On top of a child's finger, between knuckle and middle joint, sliding steel blades bend an exoskeleton; this cover closes them in over their sole. Lengths are from the sole's knuckle end, heights from the lowest blade's underside. The sole is 15.5 mm long and 6.7 mm wide, from 0 to 1.85 mm high, on a steel plate that reaches down to −0.3 mm. Two keys on it, 9.7 to 14.5 mm along and 2.35 mm high, locate the cover. Each of its sides has two notches for a snap, 2.05 to 3.55 and 12.05 to 15.05 mm along, 0.45 mm deep and from 0 to 0.93 mm high.

The blades are 4.5 mm wide and stack up to 3.0 mm. On them lie two cross pieces, 6.4 mm wide, 1.2 long and 0.5 high. One stays centred at 1.55 mm. The other starts centred at 10.35 mm and must be stopped after 3.65 mm of forward travel. A soft strap goes over the cover and round the finger. It must come off to change a blade and can get wet; 90 a year.

Blades are changed from above, so the cover is one snap-on shell, printed in PA12 because its barbs are undercut and 90 a year do not pay for a mould. It is 9 mm wide and 5 mm high, with 1 mm side walls and its top edges rounded to 1.3 mm for the strap.

Inside, a 5 mm wide channel up to 3.2 mm lets the blades slide. Two pockets, 7 mm wide and 3.8 mm high, take the cross pieces. The short one, 1.35 mm long, holds the fixed piece. The long one runs from 9.6 to 14.6 mm: its front wall stops the sliding piece after 3.65 mm, and the sole's keys fit it with 0.1 mm at each end. The roof is still 0.9 mm thick there.

Barbs near both ends hook 0.35 mm into the sole's sides, square above and sloped below, so the shell presses on easily and is prised off. The strap pulls the shell down onto the sole, so it does not load the barbs.

The part in CadQuery (millimetres):

```python
"""Proximal block."""

import cadquery as cq

PLAY = 0.25  # running clearance on printed faces
LEAD = 0.3  # lead-in of the sole's groove
BLOCK_W, BLOCK_H, BLOCK_R, BLOCK_WALL, UNDERSIDE = 9, 4.7, 1.3, 1, -0.3
GROOVE_W = BLOCK_W - 2 * BLOCK_WALL
SOLE_W = GROOVE_W - 0.3
BLADE_W = 4.5
SOLE_T = 1.85
MOUTH_Z = 3.2
POCKET_Z = 3.8
POCKET_WALL = 0.9
BARB, BARB_Z, BARB_REAR, BARB_FRONT = 0.35, 0.9, (2.3, 3.3), (-3.2, -0.7)  # of a block's snap: its bite, its shoulder's height, and its places from the block's two faces
STOP_L = 1.2
PROXIMAL_L = 15.5
STOP_TRAVEL = {"MCP": 2.8, "PIP": 3.65, "DIP": 2.45, "IP": 2.1, "thumb MCP": 1.85}


def about(width, middle=0):
    return middle - width / 2, middle + width / 2


def brick(x, y, z):
    """A box between three pairs of limits."""
    return (
        cq.Workplane("XY")
        .box(x[1] - x[0], y[1] - y[0], z[1] - z[0], centered=False)
        .translate((x[0], y[0], z[0]))
    )


def prism(plane, corners, depth):
    """A polygon extruded between two depths."""
    return cq.Workplane(plane).workplane(offset=depth[0]).polyline(corners).close().extrude(depth[1] - depth[0])


TOP_LAP = POCKET_WALL + STOP_L + 0.05


def pocket_x(end, joint):
    """Where the T of a top blade slides, in a block that ends at x = end."""
    return end - POCKET_WALL - STOP_TRAVEL[joint] - STOP_L - 0.15, end - POCKET_WALL


FIXED_POCKET = (POCKET_WALL, TOP_LAP + 0.1)


def sole_groove(x, low, top=SOLE_T):
    half = GROOVE_W / 2
    return prism("YZ", [(-half - LEAD, low), (half + LEAD, low), (half, low + LEAD), (half, top), (-half, top), (-half, low + LEAD)], x)


def barb_places(x):
    """Along a block, near its two faces. The sliding T passes above the front ones."""
    return [[end + v for v in place] for end, place in zip(x, (BARB_REAR, BARB_FRONT))]


def barbs(body, places):
    """Square above and sloped below. The whole block spreads as a clip does, with a strain of 2% in its roof."""
    for x in places:
        for side in (1, -1):
            wall, edge = side * GROOVE_W / 2, side * (SOLE_W / 2 - BARB)
            body = body.union(
                prism("YZ", [(wall, 0), (wall + side * LEAD, LEAD), (wall + side * LEAD, BARB_Z), (edge, BARB_Z), (edge, BARB_Z - 0.2)], x)
            )
    return body


def block_shell(x, pockets, low=UNDERSIDE):
    """A cap that snaps on last, from above, and is prised off to change a blade: a groove for the sole, a channel for the blades, and pockets for the top blades' Ts."""
    body = (
        brick(x, about(BLOCK_W), (low, BLOCK_H))
        .edges("|X and >Z")
        .fillet(BLOCK_R)
        .cut(sole_groove(x, low))
        .cut(brick(x, about(BLADE_W + 2 * PLAY), (0, MOUTH_Z)))
    )
    for pocket in pockets:
        body = body.cut(brick(pocket, about(GROOVE_W), (0, POCKET_Z)))
    return barbs(body, barb_places(x))


length = PROXIMAL_L

result = block_shell((0, length), [FIXED_POCKET, pocket_x(length, "PIP")])
```
